Design the corner piece that joins a quadcopter's motor pad to its cage and takes the knocks there. The datum is the cage's centre, z = 0 at the equator, in mm.

- Motor pad: 18 round at (41.4, 41.4), underside at z = -11. It has two blind holes, 2.2 across and 1.3 deep, 6.3 from its centre on a line square to the diagonal. Four M2 x 8 motor screws on a 9 or 12 circle come from below, through this piece and the 2.5 pad, into 3 of thread.
- A metal washer, 14 square with 5 corners and 1 thick, goes under their heads.
- Two domes close on it at z = ±3. They have M1.6 screws at radius 100.7, at 22.5° and 67.5°, and 1.8 pegs at radius 96.3, at 45°.
- Cross strips lie at z = 1.5, with M2 screws at (73, 36.5) or (69.5, 36.5), or the same mirrored about the diagonal.
- Blades sweep above z = 6.
- In one corner a cable tie, 2.5 wide and 1 thick, holds the camera's lead under a strut. It passes through the strut at (36.5, 51.5).

A wall pushes with 25 N. 8,000 a year, all alike.

Everything here is mirrored about the diagonal, so one moulding serves all four corners. Polycarbonate takes knocks well, and 8,000 a year pay for the tool.

The hub is 3 mm thick with the washer sunk flush in it. The screws pass 3 + 2.5 mm and enter 2.5 of the 3 mm thread. Two 2.1 mm pegs set its angle before they are tightened.

Two struts, 5.4 x 2.5 mm, run parallel to x and y. They step up 12.5 mm from under the pad to the equator, with their tops at z = 1.5 for the strips and well below the blades. Long slots 2.3 mm wide accept either strip position. A short one in each strut's foot lets the cable tie through.

The bumper spans 46° and is 7 mm high, with an outer rib at radius 97.75. On the diagonal the peg's socket stands out to 98.3, so its 1 mm wall, not the rib, is first to meet a wall square to the diagonal, and the 25 N must be tried there. Notches seat the domes at z = ±3. Each screw boss is bored right through for one 6 mm insert, which takes a screw from both domes. The bore is 2.3 mm, so the insert's knurls, 2.6 mm across, melt 0.15 mm into the wall all round. In a 2.6 mm bore they would have nothing to melt into and the insert would pull out. The parting steps with the struts' undersides, so no slides are needed. Strength at 25 N is still to be tested.

CAD program (FreeCAD, mm):

```python
"""Guard. A hub under the motor pad, two cranked struts and the bumper; its origin is the centre of the cage."""

import math
import FreeCAD as App
import Part
from FreeCAD import Vector

WHEELBASE = 117
CAGE_D = 195.5
EQUATOR = 42.5  # height of the cage's middle plane
DRAFT = 1
MOTOR_XY = WHEELBASE / 2 / math.sqrt(2)
M2_CLEAR = 2.2
PLATE_TOP = 34
PLATE_T = 2.5
PLATE_UNDER = PLATE_TOP - PLATE_T
PAD_D = 18
PAD_BORE = 5
MOTOR_CIRCLES = (9, 12)  # the two motor standards, M2
DOWEL_AT = 6.3
DOWEL_D = 2.1
DOWEL_H = 1.1
NODES = 8
NODE_ANGLE = 180 / NODES
NODE_R = 96.3
LUG_R = 100.7
LUG_D = 4.6
RIM_HALF = 3  # the seats of the two domes
RIM_INSERT_HOLE = 2.3  # for an M1.6 insert 2.6 across its knurls, heat-set, from seat to seat
BUMPER_HALF = 3.5
BUMPER_IN, BUMPER_WALL = 94.6, 1.8
SEAT_NOTCH = 7.6
BUMPER_RIB_HALF = 1
BUMPER_SPAN = 46
STRUT_AT = 36.5
STRUT_W = 5.4
STRUT_T = 2.5
STRUT_UNDER = -BUMPER_RIB_HALF
HUB_T = 3  # a motor screw then enters 2.5 and stays off the windings
HUB_TOP = PLATE_UNDER - EQUATOR
WASHER = 14
WASHER_R = 5
WASHER_T = 1
WASHER_PLAY = 0.1
FOOT_UNDER = HUB_TOP - STRUT_T
RISER = (55.5, 60.5)  # foot and head of its underside
RISER_T, RISER_R = 2, 4
STRUT_SLOTS = ((49.4, 53.6), (67.5, 86))
STRUT_SLOT_W = 2.3
STRUT_MARK_AT, STRUT_MARK_D, STRUT_MARK_DEEP = 64.5, 2.8, 0.3
LUG_WEB = 3.4
STRUT_BLEND = 1
SOCKET_D, SOCKET_BORE = 4, 2
ORIGIN, UP = Vector(0, 0, 0), Vector(0, 0, 1)


def polar(radius, angle):
    return Vector(radius * math.cos(math.radians(angle)), radius * math.sin(math.radians(angle)), 0)


def lean(height, angle=DRAFT):
    return height * math.tan(math.radians(angle))


def polygon(points):
    """Face within a closed run of points."""
    return Part.Face(Part.makePolygon(points + points[:1]))


def slot(start, stop, width, height):
    """Round-ended slot along x, from tip to tip."""
    r = width / 2
    outline = Part.Wire([
        Part.LineSegment(Vector(start + r, -r, 0), Vector(stop - r, -r, 0)).toShape(),
        Part.Arc(Vector(stop - r, -r, 0), Vector(stop, 0, 0), Vector(stop - r, r, 0)).toShape(),
        Part.LineSegment(Vector(stop - r, r, 0), Vector(start + r, r, 0)).toShape(),
        Part.Arc(Vector(start + r, r, 0), Vector(start, 0, 0), Vector(start + r, -r, 0)).toShape(),
    ])
    return Part.Face(outline).extrude(Vector(0, 0, height))


def motor_openings():
    """A bore for the shaft's end, and a cross of slots that takes both motor standards."""
    opening = slot((MOTOR_CIRCLES[0] - M2_CLEAR) / 2, (MOTOR_CIRCLES[1] + M2_CLEAR) / 2, M2_CLEAR, HUB_T)
    return [Part.makeCylinder(PAD_BORE / 2, HUB_T)] + [opening.rotated(ORIGIN, UP, angle) for angle in (0, 90, 180, 270)]


DOWELS = [Vector(MOTOR_XY, MOTOR_XY, HUB_TOP) + polar(DOWEL_AT, angle) for angle in (135, -45)]
SEATS = [NODE_ANGLE, 2 * NODE_ANGLE, 3 * NODE_ANGLE]
LUGS = [NODE_ANGLE, 3 * NODE_ANGLE]


def below_strut(rise, back):
    """All that lies below a strut's underside, moved up by rise and in by back."""
    foot = Vector(RISER[0] - back, 0, FOOT_UNDER + rise)
    head = Vector(RISER[1] - back, 0, STRUT_UNDER + rise)
    side = polygon([Vector(0, 0, -EQUATOR), Vector(WHEELBASE, 0, -EQUATOR), Vector(WHEELBASE, 0, head.z), head, foot, Vector(0, 0, foot.z)])
    body = side.extrude(Vector(0, 2 * STRUT_AT, 0))
    for corner, radius in ((foot, RISER_R - back), (head, RISER_R - RISER_T + back)):
        middle = corner + Vector(0, STRUT_AT, 0)
        body = body.makeFillet(radius, [min(body.Edges, key=lambda edge: edge.CenterOfMass.distanceToPoint(middle))])
    return body


end = math.sqrt((BUMPER_IN + BUMPER_WALL / 2) ** 2 - STRUT_AT ** 2)
spread = 2 * lean(STRUT_UNDER - FOOT_UNDER)
half = (STRUT_W + spread) / 2
rise = RIM_HALF - FOOT_UNDER
inner = MOTOR_XY - 2

# drafted flanks
flanks = polygon([
    Vector(inner, STRUT_AT - half, FOOT_UNDER),
    Vector(inner, STRUT_AT + half, FOOT_UNDER),
    Vector(inner, STRUT_AT + half - lean(rise), RIM_HALF),
    Vector(inner, STRUT_AT - half + lean(rise), RIM_HALF),
]).extrude(Vector(WHEELBASE - MOTOR_XY, 0, 0))

# drafted end, askew to follow the bumper
low, high = Vector(end + 1.3, STRUT_AT - half, FOOT_UNDER), Vector(end - 1.1, STRUT_AT + half, FOOT_UNDER)
along = high - low
inward = Vector(-along.y, along.x, 0).normalize()
reach_out = polygon([
    Vector(inner, low.y - along.y, FOOT_UNDER),
    low - along,
    high + along,
    Vector(inner, high.y + along.y, FOOT_UNDER),
]).extrude(inward * lean(rise) + Vector(0, 0, rise))

strut = below_strut(STRUT_T, RISER_T).cut(below_strut(0, 0)).common(flanks).common(reach_out)
for (start, stop), under in zip(STRUT_SLOTS, (FOOT_UNDER, STRUT_UNDER)):
    strut = strut.cut(slot(start, stop, STRUT_SLOT_W, 2 * STRUT_T).translated(Vector(0, STRUT_AT, under)))
mark = Vector(STRUT_MARK_AT, STRUT_AT, STRUT_UNDER + STRUT_T - STRUT_MARK_DEEP)
strut = strut.cut(Part.makeCylinder(STRUT_MARK_D / 2, 2 * STRUT_MARK_DEEP, mark))

hub = Vector(MOTOR_XY, MOTOR_XY, HUB_TOP - HUB_T)
guard = strut.multiFuse([strut.mirror(ORIGIN, Vector(1, -1, 0)), Part.makeCylinder(PAD_D / 2, HUB_T, hub)]).removeSplitter()
for opening in motor_openings():
    guard = guard.cut(opening.translated(hub))

side = WASHER + 2 * WASHER_PLAY
washer = Part.makeBox(side, side, WASHER_T, Vector(-side / 2, -side / 2, 0))
washer = washer.makeFillet(WASHER_R + WASHER_PLAY, [edge for edge in washer.Edges if edge.BoundBox.ZLength > WASHER_T / 2])
guard = guard.cut(washer.rotated(ORIGIN, UP, 45).translated(hub))

dowel = Part.makeCylinder(DOWEL_D / 2, DOWEL_H)
dowel = dowel.makeChamfer(0.3, [edge for edge in dowel.Edges if edge.CenterOfMass.z > DOWEL_H - 0.01])
guard = guard.multiFuse([dowel.translated(at) for at in DOWELS])

out, slope = BUMPER_IN + BUMPER_WALL, lean(BUMPER_HALF - STRUT_UNDER, 2 * DRAFT)
bumper = polygon([Vector(x, 0, z) for x, z in (
    (BUMPER_IN + slope, -BUMPER_HALF), (out - slope, -BUMPER_HALF), (out, -BUMPER_RIB_HALF),
    (CAGE_D / 2, -BUMPER_RIB_HALF), (CAGE_D / 2 - slope, BUMPER_RIB_HALF),
    (out, BUMPER_RIB_HALF), (out - slope, BUMPER_HALF), (BUMPER_IN + slope, BUMPER_HALF), (BUMPER_IN, STRUT_UNDER),
)]).revolve(ORIGIN, UP, BUMPER_SPAN)
guard = guard.fuse(bumper.rotated(ORIGIN, UP, 45 - BUMPER_SPAN / 2)).removeSplitter()

flank = STRUT_AT + STRUT_W / 2
root = (MOTOR_XY + math.sqrt((PAD_D / 2) ** 2 - (MOTOR_XY - flank) ** 2), flank)  # where a strut leaves the hub
roots = [Vector(x, y, FOOT_UNDER + STRUT_T / 2) for x, y in (root, root[::-1])]
guard = guard.makeFillet(STRUT_BLEND, [min(guard.Edges, key=lambda edge: edge.CenterOfMass.distanceToPoint(at)) for at in roots])

notch_h = 2 * (BUMPER_HALF - RIM_HALF)
for z in (RIM_HALF, -RIM_HALF - notch_h):  # notches for the feet of the domes
    notch = Part.makeBox(2 * SEAT_NOTCH, SEAT_NOTCH, notch_h, Vector(NODE_R - SEAT_NOTCH, -SEAT_NOTCH / 2, z))
    for angle in SEATS:
        guard = guard.cut(notch.rotated(ORIGIN, UP, angle))

for reach in (RIM_HALF, -RIM_HALF):
    height = abs(reach - STRUT_UNDER)
    inset = lean(height)
    base = Vector(0, 0, STRUT_UNDER)
    bosses = []
    for angle in SEATS:
        bosses.append(Part.makeCone(SOCKET_D / 2, SOCKET_D / 2 - inset, height, base + polar(NODE_R, angle), Vector(0, 0, reach)))
    web_in = BUMPER_IN + BUMPER_WALL / 2
    web = polygon([
        Vector(web_in, -LUG_WEB / 2, STRUT_UNDER),
        Vector(web_in, LUG_WEB / 2, STRUT_UNDER),
        Vector(web_in, LUG_WEB / 2 - inset, reach),
        Vector(web_in, -LUG_WEB / 2 + inset, reach),
    ]).extrude(Vector(LUG_R - web_in, 0, 0))
    for angle in LUGS:
        bosses.append(web.rotated(ORIGIN, UP, angle))
        bosses.append(Part.makeCone(LUG_D / 2, LUG_D / 2 - inset, height, base + polar(LUG_R, angle), Vector(0, 0, reach)))
    guard = guard.multiFuse(bosses).removeSplitter()

below = Vector(0, 0, -2 * RIM_HALF)
for angle in LUGS:
    guard = guard.cut(Part.makeCylinder(RIM_INSERT_HOLE / 2, 4 * RIM_HALF, below + polar(LUG_R, angle)))
guard = guard.cut(Part.makeCylinder(SOCKET_BORE / 2, 4 * RIM_HALF, below + polar(NODE_R, 45)))

result = guard
Part.show(result)
```
